This plate is the floor of a wooden book box, and its edge shows all round as an ornament below the walls. With the origin at its centre, it carries a frame of walls 306 x 235 mm outside and 10 mm thick, which have 1.8 mm screw pilots open downwards at (0, ±112.5), (±90, ±112.5) and (±148, ±45) for countersunk 2.5 mm screws with 5 mm heads; from below it takes eight foot plates 4 mm thick, with tenons 16 mm long and 2.7 mm high, four along x at (±125, ±113.5) and four along y at (±149, ±89.5). A 2 kg book lies on it, the shelf allows 360 x 280 mm, the room's humidity swings from 30 to 70 %, and 2,000 are needed a year.

The plate is glued all round to a frame, so it must not move with humidity: plywood, 3 mm thick. The book's 20 N, spread over the 215 mm span between the walls, bends it to about 1.25 MPa (20 x 215 / 8 over a section modulus of 429 mm³), and 3 mm leaves room for the 2.7 mm tenons.

A laser cuts the outline and the mortises in one setting. The mortises are 16.3 x 4.3 mm, 0.3 mm over the tenons, and lie wholly under the walls, so they are hidden. The tenons end 0.3 mm short of the walls, and the feet's shoulders carry the walls through the plate.

The outline is 320 x 250 mm with 20 mm corner rounds and scallops 4.5 mm deep. It shows 2.5 mm or more outside the walls along the sides, and 2 mm at their corners. The ten screw holes are 2.7 mm, countersunk from below to 5 mm so that the heads sit flush.

The part in FreeCAD (millimetres):

```python
"""Base."""

import math

import FreeCAD as App
import Part
from FreeCAD import Vector

PLATE_L, PLATE_W, PLATE_T = 320, 250, 3
CORNER_R, SCALLOP_DEPTH = 20, 4.5
LONG_SCALLOP, SHORT_SCALLOP = (36, 50, 74), (31, 44, 66)  # cusp, crest and trough, from the middle of the side
BOX_L, BOX_W, WALL_T = 306, 235, 10
PLY_T = 4  # sheet of the feet, sanded to thickness within 0.1
JOINT_PLAY = 0.3  # in the mortises, and beyond the tenons
FOOT_INSET = 4
TENON_AT = 24
TENON_L = 16
FOOT_X, FOOT_Y = BOX_L / 2 - FOOT_INSET, BOX_W / 2 - FOOT_INSET
BASE_SCREW = (2.5, 16)
BASE_HOLE_D = 2.7
LONG_FIXINGS, SHORT_FIXINGS = (-90, 0, 90), (-45, 45)  # along the walls
FIXINGS = [(x, side * (BOX_W - WALL_T) / 2) for side in (-1, 1) for x in LONG_FIXINGS]
FIXINGS += [(side * (BOX_L - WALL_T) / 2, y) for side in (-1, 1) for y in SHORT_FIXINGS]


def arc_middle(level, end):
    """Point halfway along the arc that is level at its first point."""
    dx, dy = end[0] - level[0], end[1] - level[1]
    chord = math.hypot(dx, dy)
    return (
        level[0] + math.copysign(chord / 2, dx),
        level[1] + chord / 2 * dy / (chord + abs(dx)),
    )


def ogee(start, end):
    """Two equal arcs, level at both ends."""
    middle = ((start[0] + end[0]) / 2, (start[1] + end[1]) / 2)
    return [
        (start, arc_middle(start, middle), middle),
        (middle, arc_middle(end, middle), end),
    ]


def scalloped_side(length, reach, cusp, crest, trough):
    """A side of a plate, from one corner's round to the next."""
    low = reach - SCALLOP_DEPTH
    top, dip, peak = (0, reach), (cusp, low), (crest, reach)
    half = [
        (dip, arc_middle(peak, dip), peak),
        *ogee(peak, (trough, low)),
        *ogee((trough, low), (length - CORNER_R, reach)),
    ]
    other_half = [[(-along, out) for along, out in reversed(arc)] for arc in reversed(half)]
    return [*other_half, ((-cusp, low), top, dip), *half]


def plate():
    x, y = PLATE_L / 2, PLATE_W / 2
    cx, cy = x - CORNER_R, y - CORNER_R
    bulge = CORNER_R * math.sqrt(0.5)

    # half the outline, clockwise from the top left
    arcs = scalloped_side(x, y, *LONG_SCALLOP)
    arcs.append(((cx, y), (cx + bulge, cy + bulge), (x, cy)))
    for arc in scalloped_side(y, x, *SHORT_SCALLOP):
        arcs.append([(out, -along) for along, out in arc])
    arcs.append(((x, -cy), (cx + bulge, -cy - bulge), (cx, -y)))

    edges = []
    for side in (1, -1):
        for arc in arcs:
            edges.append(Part.Arc(*[Vector(side * px, side * py, 0) for px, py in arc]).toShape())
    return Part.Face(Part.Wire(edges)).extrude(Vector(0, 0, PLATE_T))


def mortise(x, y, length, width):
    return Part.makeBox(length, width, PLATE_T, Vector(x - length / 2, y - width / 2, 0))


base = plate()

mortises = []
for i in (-1, 1):
    for j in (-1, 1):
        mortises.append(
            mortise(i * (FOOT_X - TENON_AT), j * FOOT_Y, TENON_L + JOINT_PLAY, PLY_T + JOINT_PLAY)
        )
        mortises.append(
            mortise(i * FOOT_X, j * (FOOT_Y - TENON_AT), PLY_T + JOINT_PLAY, TENON_L + JOINT_PLAY)
        )

# screw holes, countersunk at 90 degrees from below
holes = []
for x, y in FIXINGS:
    holes.append(Part.makeCylinder(BASE_HOLE_D / 2, PLATE_T, Vector(x, y, 0)))
    holes.append(Part.makeCone(BASE_SCREW[0], 0, BASE_SCREW[0], Vector(x, y, 0)))

result = base.cut(mortises).cut(holes)
Part.show(result)
```
